The racking gear of a withdrawable circuit breaker pushes its truck through a guide block screwed under the truck's pan. The pan is 3 mm sheet, 492 wide. I need a part on top of the pan that spreads the block's push across that width.

Count from the middle of the block's four M8 screws, x forward and y to the right.

- The screws come from above at x ±10, y ±27.
- An upright interlock rod, 10 across, passes at x 7, y -46.
- M4 screw heads, 7 across, lie on the pan at x -11 and 3, y 82, and at x ±7, y 160. They hold two limit switches, which must stay removable.

Racking pushes along x with up to 1,200 N, 31 below the pan's top. An earth wire and an apron leave you x -24 to 30 and y ±202. Dry indoor room, up to 40 °C. We build 1,500 a year.

The block's four screws stand in a patch of only 20 x 54, and 1,200 N there would work on thin sheet. A flat bar over them carries the push outward. I take 40 x 12 in S355, sawn to 396, drilled and zinc-plated; nothing needs forming.

Two M8 screws near each end, 370 apart across the truck, join bar and pan. They come from below into threads in the bar. Between them the bar bends sideways with 600 N × 158 mm / 2,050 mm³ = 46 MPa, at the holes for the block's screws.

The push also tilts the block with 1,200 N × 31 mm = 37 N m. The bar's 40 mm of width bears on the pan ahead of the screws and behind them.

Four 9 mm holes leave the switch screws' heads free, so a switch comes off with the bar in place. A 12 mm hole leaves 1 mm round the interlock rod.

CAD program (OpenSCAD, mm):

```openscad
// Truck beam. The middle of the block's four screws lies at x = 258, y = 0; z = 0 is the pan's top.

$fn = 96;

SIDES = [-1, 1];
CLEAR_8 = 9;  // ISO 273, medium
BEAM_HALF = 198;
BEAM_T = 12;
BEAM_SCREWS = [for (s = SIDES, x = [248, 268]) [x, s * 185]];
RACK_TRAVEL = 200;
CROSSBAR_X = [283, 313];
GUIDE_X = [238, 278];
GUIDE_Y = 46;
GUIDE_BOLTS = [for (x = [248, 268], s = SIDES) [x, s * 27]];
NUT_FLANGE = 9;
YOKE_X = GUIDE_X[0] - NUT_FLANGE - RACK_TRAVEL;
FEELER_X = 265;
FEELER_D = 10;
SWITCH_TIP = 15;
SWITCH_PUSH = 3;
SWITCH_HOLES = [-6, -20];
TEST_SWITCH = [CROSSBAR_X[0] - SWITCH_TIP + SWITCH_PUSH, 160];  // the wires of both switches lie between them
SERVICE_SWITCH = [YOKE_X + RACK_TRAVEL + SWITCH_TIP - SWITCH_PUSH, 82];
SWITCH_SCREWS = concat(
    [for (along = SWITCH_HOLES) SERVICE_SWITCH - [along, 0]],
    [for (along = SWITCH_HOLES) TEST_SWITCH + [along, 0]]
);
eps = 0.1;

// Holes through the thickness of the beam.
module through(d, points) {
    for (point = points)
        translate([point[0], point[1], -eps])
            cylinder(d = d, h = BEAM_T + 2 * eps);
}

// flat bar over the guide block that spreads the racking force across the pan
module beam() {
    difference() {
        translate([GUIDE_X[0], -BEAM_HALF, 0])
            cube([GUIDE_X[1] - GUIDE_X[0], 2 * BEAM_HALF, BEAM_T]);
        through(CLEAR_8, concat(GUIDE_BOLTS, SWITCH_SCREWS));
        through(FEELER_D + 2, [[FEELER_X, -GUIDE_Y]]);
        through(8, BEAM_SCREWS);
    }
}

beam();
```
